The tank of a spraying drone hangs on two horizontal bars between four legs. I need the fitting where bar and leg cross.

Datum: the point on the leg's axis nearest to the bar's axis. As the leg leans, it lies 4.6 mm higher than the bar's axis. Leg and bar are both 16 ±0.08 mm tubes at right angles; the bar's axis lies 19 mm from the leg's, toward the tank. The leg leans 14 degrees from upright. It has a 3 mm cross hole at the datum, parallel to the bar, which fixes the height. The leg is pushed through from below during assembly, with the tank already on the bars.

The fitting sits in a pocket of the tank. The pocket's upright wall is 12 mm beyond the bar's axis. Its roof rests on the fitting's top, square to the leg and 11.9 mm above the bar's axis.

Tank, liquid, packs and pump weigh about 16 kg. A hard landing loads them at nearly 4 g, so each fitting carries some 150 N. Wet. 1,200 a year.

Two crossing bores close together, one of them slit, suit a block milled from 6061-T6. The body is 23 mm high and 23 mm wide, with a flat top for the tank's roof.

Both bores are 16.15 mm, with 2.85 mm of metal between them. The leg's side is slit 2.5 mm wide, so the leg slides through freely and is then gripped by an M3 screw in two ears. The leg's bore has a 0.5 mm lead-in at both mouths. The lower one matters: the leg enters there, with as little as 0.07 mm of play, and a lead-in only at the top, where it comes out, would let it catch on a sharp edge. I do not trust friction alone with the height: a 3 mm spring pin goes through fitting and leg, and 150 N is little for it. An M3 set screw from below fixes the bar.

Toward the tank the back is rounded to 11.5 mm about the bar. The leg's lean makes this necessary. A square back of the same size, tilted 14 degrees, would reach 13.9 mm and hit the pocket's wall at 12 mm.

CAD program (FreeCAD, mm):

```python
"""Cross clamp. Clamps on the leg (z), where a pin sets its height, and carries the tank bar (x)."""

import math
import FreeCAD as App
import Part
from FreeCAD import Vector

M3_CLEAR = 3.4
LEAD_IN = 0.5
SLIT = 2.5
SPRING_PIN_D = 3
LEG_D = 16
LEG_SEAT = 16.15  # for anodised tube of 16 +/-0.08, EN 754-7
CROSS_OFFSET = 19
CROSS_R = 11.5
CROSS_EAR = 18
CROSS_EAR_W = 12
CROSS_SCREW = 14.5
EAR_FILLET = 3.2


def cone(d0, d1, at, along, length):
    return Part.makeCone(d0 / 2, d1 / 2, length, Vector(*at), Vector(*along))


def bore(body, d, at, along, depth, lead_in=0):
    body = body.cut(Part.makeCylinder(d / 2, depth, Vector(*at), Vector(*along)))
    if lead_in:
        body = body.cut(cone(d + 2 * lead_in, d - 0.2, at, along, lead_in + 0.1))
    return body


def plan():
    """The outline seen along the leg, with the ear's root fillets drawn in."""
    # centre of the fillet between the ear's side and the round
    cx = CROSS_EAR_W / 2 + EAR_FILLET
    cy = -math.sqrt((CROSS_R + EAR_FILLET) ** 2 - cx ** 2)
    angle = math.atan2(cy, cx)

    right = [
        Vector(CROSS_R, CROSS_OFFSET, -CROSS_R),
        Vector(CROSS_R, 0, -CROSS_R),
        Vector(CROSS_R * math.cos(angle / 2), CROSS_R * math.sin(angle / 2), -CROSS_R),
        Vector(CROSS_R * math.cos(angle), CROSS_R * math.sin(angle), -CROSS_R),
        Vector(cx - EAR_FILLET * math.cos(angle / 2), cy - EAR_FILLET * math.sin(angle / 2), -CROSS_R),
        Vector(CROSS_EAR_W / 2, cy, -CROSS_R),
        Vector(CROSS_EAR_W / 2, -CROSS_EAR, -CROSS_R),
    ]
    left = [Vector(-p.x, p.y, p.z) for p in right]
    outline = [
        Part.LineSegment(right[0], right[1]),
        Part.Arc(right[1], right[2], right[3]),
        Part.Arc(right[3], right[4], right[5]),
        Part.LineSegment(right[5], right[6]),
        Part.LineSegment(right[6], left[6]),
        Part.LineSegment(left[6], left[5]),
        Part.Arc(left[5], left[4], left[3]),
        Part.Arc(left[3], left[2], left[1]),
        Part.LineSegment(left[1], left[0]),
        Part.LineSegment(left[0], right[0]),
    ]
    return Part.Face(Part.Wire([curve.toShape() for curve in outline]))


clamp = plan().extrude(Vector(0, 0, 2 * CROSS_R))
clamp = clamp.fuse(
    Part.makeCylinder(CROSS_R, 2 * CROSS_R, Vector(-CROSS_R, CROSS_OFFSET, 0), Vector(1, 0, 0))
).removeSplitter()
clamp = bore(clamp, LEG_SEAT, (0, 0, CROSS_R), (0, 0, -1), 2 * CROSS_R, LEAD_IN)
clamp = clamp.cut(cone(LEG_SEAT + 2 * LEAD_IN, LEG_SEAT - 0.2, (0, 0, -CROSS_R), (0, 0, 1), LEAD_IN + 0.1))  # the leg enters from below
clamp = bore(clamp, LEG_SEAT, (CROSS_R, CROSS_OFFSET, 0), (-1, 0, 0), 2 * CROSS_R, LEAD_IN)
clamp = clamp.cut(Part.makeBox(SLIT, CROSS_EAR, 2 * CROSS_R, Vector(-SLIT / 2, -CROSS_EAR, -CROSS_R)))
clamp = bore(clamp, M3_CLEAR, (0, -CROSS_SCREW, 0), (1, 0, 0), CROSS_R)
clamp = bore(clamp, 3, (0, -CROSS_SCREW, 0), (-1, 0, 0), CROSS_R)
clamp = bore(clamp, 3, (0, CROSS_OFFSET, 0), (0, 0, -1), 2 * CROSS_R)
clamp = bore(clamp, SPRING_PIN_D, (-LEG_D, 0, 0), (1, 0, 0), 2 * LEG_D)

result = clamp.removeSplitter()
Part.show(result)
```
